Rear wall of a small motor in a robot's arm. It carries the rotor's rear bearing on one side and the driver board on the other. The rotor turns at up to 4,800 rpm.

Levels from the housing's rear face, rearward positive:
- Housing: 60 outside, 48 bore. Three M2.5 screws on a 54 circle, at 60, 180 and 300 degrees, come through the rear cover and this part.
- End windings reach to −2, between 36 and 45 across.
- Bearing 8 × 16 × 5, from −4 to 1. It must slide, pushed forward by a wave spring that fills 1 to 2.
- Sensor ring on the rotor: 20 across, from 3.5 to 5.5, on an 8 mm collar.
- Board: 48 across, front face at 7.5, with parts up to 2.5 mm high on that face. Two M2 screws on a 41 circle, at 75 and 285 degrees.
- Five 1.2 mm live motor pins pass to the board on the same circle, from 130 to 230 degrees.

Yearly need: 400.

The bearing seat must run true to the housing, so seat and spigot are turned together, from 6061. It machines well and leads the board's heat to the housing.

The spigot is 47.96 across and only 1.5 high, which stays 0.5 off the windings. In the middle a 22 mm boss reaches on to −4, inside the windings, and gives the bearing its full 5 mm. The seat is 16.01, so the outer ring can slide on its spring. A 1 mm lip behind holds the spring.

On the rear a 22 mm recess clears the sensor ring by 1 mm all round. A pocket 3 mm deep makes room for the board's parts. It is milled, not turned, because two bosses must stay in it for the M2 screws.

The motor pins pass through 2.9 mm holes, which keeps 0.85 mm of air round each live pin.

CAD program (OpenSCAD, mm):

```openscad
// Small end shield. z = 0 is the housing's rear face, and +Z points forward, into the motor: the brief's levels with their signs turned.

$fn = 180;
eps = 0.01;

PLAY = 0.04;  // off a pilot or a bonded shaft
G6 = 0.01;  // on the seat of the rotor bearing that floats
CLEAR = 2.9;  // for the M2.5 screws
SPIGOT = 1.5;  // pilots between housing, end shield and cover
ROTOR_BEARING_W = 5;
WAVE_SPRING_H = 1;
SHIELD_T = 7.5;
SHIELD_POCKET = 3;
RING_MAGNET = [6, 20];
SHIELD_BOSS = 2.5;  // holds the floating bearing

od = 60;
stator_od = 48;
bearing_od = 16;
screw_circle = 54;
screw_angles = [60, 180, 300];
board_d = 48;
board_screw = 2;
board_circle = 41;
board_angles = [75, 285];
pin_circle = 41;
pin_angles = [130, 155, 180, 205, 230];  // thermistor, U, V, W, thermistor

seat = bearing_od + G6;
floor_z = SHIELD_POCKET - SHIELD_T;
top = SPIGOT + SHIELD_BOSS;
room = board_d + 1;
shoulder = top - ROTOR_BEARING_W - WAVE_SPRING_H;
magnet_room = RING_MAGNET[1] + 2;

function unit(v) = v / norm(v);

// Points on a bolt circle.
function ring(circle, angles) = [for (a = angles) circle / 2 * [cos(a), sin(a)]];

// Holes from one level up to another, open at both ends.
module holes(start, end, points, d) {
    for (p = points)
        translate([p[0], p[1], start - eps])
            cylinder(d = d, h = end - start + 2 * eps);
}

// Revolves [diameter, z] corners about Z; a third number chamfers that corner.
module turned(profile) {
    n = len(profile);
    corners = [for (c = profile) [c[0] / 2, c[1]]];
    rotate_extrude()
        polygon([for (k = [0 : n - 1])
            each len(profile[k]) > 2
                ? [for (j = [k + n - 1, k + 1])
                    corners[k] + profile[k][2] * unit(corners[j % n] - corners[k])]
                : [corners[k]]]);
}

// Room for the board, around the bosses of its screws.
module board_room() {
    offset(r = 4.5) offset(delta = -4.5)
        difference() {
            circle(d = room);
            for (p = ring(board_circle, board_angles))
                translate(p) circle(r = (room - board_circle) / 2 + 0.5);
        }
}

difference() {
    turned([
        [seat, top, 0.3],
        [bearing_od + 6, top, 0.3],
        [bearing_od + 6, SPIGOT],
        [stator_od - PLAY, SPIGOT, 0.3],
        [stator_od - PLAY, 0],
        [od - PLAY, 0, 0.3],
        [od - PLAY, -SHIELD_T, 0.3],
        [magnet_room, -SHIELD_T],
        [magnet_room, shoulder - 1],
        [bearing_od - 4, shoulder - 1],
        [bearing_od - 4, shoulder],
        [seat, shoulder]
    ]);
    translate([0, 0, -SHIELD_T - eps])
        linear_extrude(height = SHIELD_POCKET + eps) board_room();
    holes(-SHIELD_T, 0, ring(screw_circle, screw_angles), CLEAR);
    holes(-SHIELD_T, SPIGOT, ring(board_circle, board_angles), board_screw);
    holes(floor_z, SPIGOT, ring(pin_circle, pin_angles), CLEAR);
}
```
